- Where a drone's arm tube leaves its cast sleeve there is a step and an open bond line. This part covers both.
- Tube: carbon, 45 mm outside.
- Sleeve end: a flat ring, 51.3 mm outside with a 1 mm rounded edge. Its bore is 45.2 mm, filled with adhesive.
- Fitted by sliding it along the tube from the free end, after the sleeve is bonded.
- It carries no flight load, only rotor wash, knocks and hands when the arm is folded.
- Rain, fertiliser dust and sunlight.
- Four per aircraft, 80,000 a year.

With no load to carry, this is a thin ring whose shape follows from the step and from moulding. PA6-GF30 stands knocks and can be bonded to the tube.

The large end is 51 mm across, just inside the sleeve's 51.3. But the sleeve's flat ends at 49.3 mm, where its rounding begins, so the cuff's square edge overhangs it by 0.85 mm and leaves a groove that holds dust and can catch a fingernail. This groove must be filled with adhesive when the cuff is bonded, and wiped flush. Over 30 mm the outside falls to 47.2 mm, a slope of under 4°, which leads the eye and the water onto the tube.

The bore is 45.4 mm at the thin end. Moulded bores of this size vary by about ±0.15 mm and wrapped tubes by about ±0.1 mm, so the tightest pair has 0.15 mm of play. With a bore of 45.1 mm that pair would overlap by 0.15 mm and jam on the way. The bore opens to 46.1 mm at the sleeve. That taper lets the core draw and leaves room for adhesive. The wall is 2.45 mm at the thick end and 0.9 mm at the tip, where the edge is rounded.

The mould parts on the large end face, so no flash line runs along the outside.

The part in CadQuery (millimetres):

```python
"""Sleeve cuff. Fairs the sleeve into the tube, and covers the bond line."""

import cadquery as cq

TUBE_D = 45
SLEEVE_R = 27
GLUE_GAP = 0.1
CUFF_L = 30

SLEEVE_BORE = TUBE_D + 2 * GLUE_GAP

r = SLEEVE_BORE / 2
cuff = (
    cq.Workplane("XZ")
    .polyline([(r + 0.45, 0), (SLEEVE_R - 1.5, 0), (r + 1, CUFF_L), (r + 0.1, CUFF_L)])  # the tightest bore still slides along the widest tube
    .close()
    .revolve(360, (0, 0, 0), (0, 1, 0))
    .faces(">Z")
    .edges(cq.selectors.RadiusNthSelector(-1))
    .fillet(0.6)
)

result = cuff
```
